The rod carries an air cylinder's force from piston to machine. Datum: the piston face on which the rod seats; plus is toward the tip.
- Piston: Ø12.5 bore to −4.1 mm, then M12 × 1.25 to its rear face at −16.5 mm; the rod stays inside. Seal the joint with an O-ring 10 × 1.5.
- Bronze guide and U-cup for a 20 f8 rod, fitted over the tip. Retracted, the seal reaches +91 mm and the guide's housing ends at +92.5 mm. Stroke 75 mm.
- Machine end: male M18 × 1.5, at least 23 mm usable; a 17 mm spanner must hold the rod in front of the housing.
- Tip no further than +140 mm
- Push 1,963 N, pull 1,649 N, 30 N sideways at the tip; blows of 9 kN in tension
- 20,000 a year

The sliding length is C45, ground to 19.93 mm and hard chromed up to 20 f8, for a hard, smooth face under the seal.

The front starts where the housing ends. Flats 17 mm across run from 92.5 to 97.5 mm, then comes a 28.5 mm end with 26 mm of M18 thread, which puts the tip at 126 mm. The flats are cut on Ø19, and a 30° ramp leads up to the sliding diameter, so the U-cup slides on without being cut. The ramp starts at 91.7 mm, just beyond the seal.

At the piston, a 2 mm pilot centres the joint. The thread's relief next to it doubles as the O-ring groove. Its Ø10.2 floor squeezes the cord by 23%. This is also the weakest section: 9,000 N over 82 mm² is 110 MPa, well below C45's yield; its endurance is to be tested. The stud is 16.2 mm long and stops 0.3 mm inside the piston.

The model, in CadQuery:

```python
"""Piston rod. The shoulder that the piston seats on lies on z = 0."""

from math import radians, tan
import cadquery as cq

ROD_D = 20
STROKE = 75
EDGE = 0.3
BODY_L = 40.5 + STROKE
RECESS_H = 1.5
GLAND_H = 1.15
GLAND_W = 2
PLATE_T = 5
PISTON_L = 20
CAVE_H = 3.5
ROD_GROUND = ROD_D - 0.07  # f8 once it is chromed
ROD_OUT = 33.5  # front face to tip, retracted
END_D, END_P, END_L, END_THREAD = 18, 1.5, 28.5, 26  # rod end M18 x 1.5
END_NECK = 15.8
FLATS, FLATS_D, FLATS_L, RAMP = 17, 19, 5, 30  # for a 17 spanner, behind them the seal's ramp
PILOT_D, PILOT_L, PILOT_PLAY = 12.5, 2, 0.03  # centres the piston
STUD_D, STUD_P, STUD_THREAD = 12, 1.25, 12.2
STUD_NECK = PILOT_D - 2 * GLAND_H  # the thread's relief is also the piston gasket's groove
STUD_L = PILOT_L + GLAND_W + STUD_THREAD
REAR_WALL = RECESS_H + PLATE_T
CAVE_FLOOR = PISTON_L - CAVE_H
ROD_AT = REAR_WALL + CAVE_FLOOR
ROD_L = BODY_L + ROD_OUT - ROD_AT
ROD_SHOULDER = ROD_L - END_L
FLATS_AT = ROD_SHOULDER - FLATS_L


def cut_groove(piece, bottom_d, outer_d, start, width):
    """Cuts a square groove round the piece that is being built."""
    ring = cq.Workplane("XY", origin=(0, 0, start)).circle(outer_d / 2).circle(bottom_d / 2).extrude(width)
    return piece.cut(ring)


def rod_section():
    """The rod's (radius, z) outline from the piston's stud to the tip, without the two thread reliefs."""
    slide, pilot = ROD_GROUND / 2, (PILOT_D - PILOT_PLAY) / 2
    ramp = (slide - FLATS_D / 2) / tan(radians(RAMP))
    stud_tip, end_tip = 0.7 * STUD_P, 0.7 * END_P
    return [
        (STUD_D / 2 - stud_tip, -STUD_L), (STUD_D / 2, stud_tip - STUD_L), (STUD_D / 2, -PILOT_L - EDGE),
        (pilot, -PILOT_L), (pilot, 0), (slide - EDGE, 0), (slide, EDGE),
        (slide, FLATS_AT - ramp), (FLATS_D / 2, FLATS_AT), (FLATS_D / 2, ROD_SHOULDER), (END_D / 2, ROD_SHOULDER),
        (END_D / 2, ROD_L - end_tip), (END_D / 2 - end_tip, ROD_L),
    ]


rod = (
    cq.Workplane("XZ")
    .polyline([(0, -STUD_L), *rod_section(), (0, ROD_L)])
    .close()
    .revolve(360, (0, 0, 0), (0, 1, 0))
)
rod = cut_groove(rod, STUD_NECK, ROD_D, -PILOT_L - GLAND_W, GLAND_W)
rod = cut_groove(rod, END_NECK, ROD_D, ROD_SHOULDER, END_L - END_THREAD)

flats = (
    cq.Workplane("XY", origin=(0, 0, FLATS_AT))
    .rarray(FLATS + ROD_D, 1, 2, 1)
    .rect(ROD_D, ROD_D)
    .extrude(FLATS_L)
)

result = rod.cut(flats)
```
